This piece joins a small servo motor to its machine; depths run rearward from the mounting face, angles are seen from the rear. On a 46 mm circle, two M4 screws with 7 mm heads at 45° and 225° clamp its 40 mm square flange from behind, and two M3 body screws at 135° and 315° enter 5.5 mm from the rear; a steel ring with a 26.05 mm press seat, 11.5 mm long, goes in from the front until its 30 mm shoulder meets the face, and a 40 mm square frame with a 36.4 mm bore begins at 12.6 mm, its joint closed by liquid sealant, pinned by a 2 mm spring pin at x 12.9, y −17.6, 3 mm deep. Potted windings, 34.2 mm across, reach forward to 11.3 mm; the ring brings 140 N radially, 59 N of thrust and heat, the motor's torque peaks at 0.95 N m, water must stay out, and 100,000 are needed a year.

At 100,000 a year the shape is die-cast in A380, and only the working faces are cut. Aluminium also leads the motor's heat into the machine.

The flange is 5 mm thick. Behind it, both M4 corners are relieved, clearing the screw heads by 0.28 mm. The casting parts at the flange's rear face and drafts 1° each way.

The 26 mm bore grips the steel ring by 0.05 mm. A hub wall of about 2.1 mm backs it, and a ring pocket behind the 6 mm floor cores out the metal around the hub.

A 36.37 mm spigot, 1.4 mm long, centres the frame with 0.03 mm of play. That play would let water in, so the flat face around the spigot takes the sealant. Inside it, a 34.8 mm bore from 10.8 mm depth clears the windings by 0.3 mm all round and 0.5 mm in front.

The M3 holes are blind, with 8 mm of thread, so no water can pass through them. Torque puts only 0.95 / (2 × 0.023) = 21 N across each M4 screw.

CAD program (CadQuery, mm):

```python
"""Front bracket."""

import math
import cadquery as cq

SQUARE, CORNER, FLANGE_T = 40, 2.5, 5
PCD, MOUNT_HOLE = 46, 4.5
MOUNT_ANGLES = (45, 225)
FRONT_L = 12.6
RELIEF = (12.3, 12.3, 4.4)  # room for an ISO 4762 M4 head and its key behind each mounting hole: wall, floor, radius
EDGE_R = 0.8
CAST_DRAFT = 1
CORE_DRAFT = 2
LEAD_IN = 0.3
RING_D = 26
HUB_R, HUB_END, FRONT_FLOOR, POCKET_R = 15.1, 10.5, 6, 0.6
SPIGOT_L = 1.4
SPIGOT_PLAY = 0.03
CAST_POCKET_D, WINDING_ROOM = 34.3, (34.8, 10.8)  # the pocket's mouth as cast, and as bored for the end windings: diameter, station
BODY_SCREW_ANGLES = (135, 315)
BODY_TAP = 8
BODY_DRILL = 9.2
FRONT_DOWEL = (12.9, -17.6)
DOWEL_D = 2
DOWEL_DEEP = 3.4
SHOULDER_D = 36.4


def polar(r, angle):
    return r * math.cos(math.radians(angle)), r * math.sin(math.radians(angle))


def slope(length, angle):
    return length * math.tan(math.radians(angle))


MOUNT_HOLES = [polar(PCD / 2, a) for a in MOUNT_ANGLES]
BODY_SCREWS = [polar(PCD / 2, a) for a in BODY_SCREW_ANGLES]


def turned(*points):
    """A round body, from the (diameter, z) points of half its section."""
    return (
        cq.Workplane("XZ")
        .polyline([(d / 2, z) for d, z in points])
        .close()
        .revolve(360, (0, 0, 0), (0, 1, 0))
    )


def drilled(d, depth, angle=140):
    """A blind hole below z = 0 that ends in the drill's point."""
    return turned((0, 0), (d, 0), (d, -depth), (0, -depth - slope(d / 2, 90 - angle / 2)))


def tapped(d, pitch, thread, depth):
    """A blind tapped hole below z = 0."""
    return drilled(d - pitch, depth).union(cq.Workplane("XY").circle(d / 2).extrude(-thread))


def outline(side, corner, relief):
    """The body's square section with a key relief behind each mounting hole."""
    wall, floor, radius = relief
    s = side / 2
    points = [
        (s, -s), (s, floor), (wall, floor), (wall, s),
        (-s, s), (-s, -floor), (-wall, -floor), (-wall, -s),
        (s, -s),
    ]
    inner = cq.selectors.BoxSelector((-wall - 0.1, -floor - 0.1, -1), (wall + 0.1, floor + 0.1, 1))
    return (
        cq.Sketch()
        .polygon(points)
        .vertices(">(1,-1,0) or <(1,-1,0)").fillet(corner).reset()
        .vertices(inner).fillet(radius).reset()
        .vertices(">(1,1,0) or <(1,1,0)").fillet(EDGE_R).reset()
    )


end, spigot = FRONT_L + SPIGOT_L, SHOULDER_D - SPIGOT_PLAY
pocket_out = CAST_POCKET_D - 2 * slope(end - FRONT_FLOOR, CORE_DRAFT)
pocket_in = 2 * HUB_R + 2 * slope(HUB_END - FRONT_FLOOR, CORE_DRAFT)

flange = (
    cq.Workplane("XY", origin=(0, 0, FLANGE_T))
    .placeSketch(cq.Sketch().rect(SQUARE, SQUARE).vertices().fillet(CORNER).reset())
    .extrude(-FLANGE_T, taper=CAST_DRAFT)
)
body = (
    cq.Workplane("XY", origin=(0, 0, FLANGE_T))
    .placeSketch(outline(SQUARE, CORNER, RELIEF))
    .extrude(FRONT_L - FLANGE_T, taper=CAST_DRAFT)
)
shoulder = turned(
    (0, FRONT_L), (spigot, FRONT_L), (spigot, end - LEAD_IN), (spigot - 2 * LEAD_IN, end), (0, end)
)

# Room for the end windings, and a ring pocket that cores out the wall round the hub
pocket_section = (
    cq.Sketch()
    .polygon([
        (0, HUB_END), (HUB_R, HUB_END), (pocket_in / 2, FRONT_FLOOR), (pocket_out / 2, FRONT_FLOOR),
        (CAST_POCKET_D / 2 + slope(1, CORE_DRAFT), end + 1), (0, end + 1), (0, HUB_END),
    ])
    .vertices("<Y").fillet(POCKET_R).reset()
)
pocket = cq.Workplane("XZ").placeSketch(pocket_section).revolve(360, (0, 0, 0), (0, 1, 0))

bracket = flange.union(body).union(shoulder).cut(pocket)
bracket = bracket.cut(
    turned((0, 0), (RING_D + 2 * LEAD_IN, 0), (RING_D, LEAD_IN), (RING_D, HUB_END), (0, HUB_END))
)
bracket = bracket.cut(
    cq.Workplane("XY", origin=(0, 0, WINDING_ROOM[1])).circle(WINDING_ROOM[0] / 2).extrude(FRONT_L)
)
bracket = bracket.cut(
    cq.Workplane("XY").pushPoints(MOUNT_HOLES).circle(MOUNT_HOLE / 2).extrude(FLANGE_T)
)
for x, y in BODY_SCREWS:
    bracket = bracket.cut(tapped(3, 0.5, BODY_TAP, BODY_DRILL).translate((x, y, FRONT_L)))
bracket = bracket.cut(drilled(DOWEL_D, DOWEL_DEEP).translate((*FRONT_DOWEL, FRONT_L)))

result = bracket
```
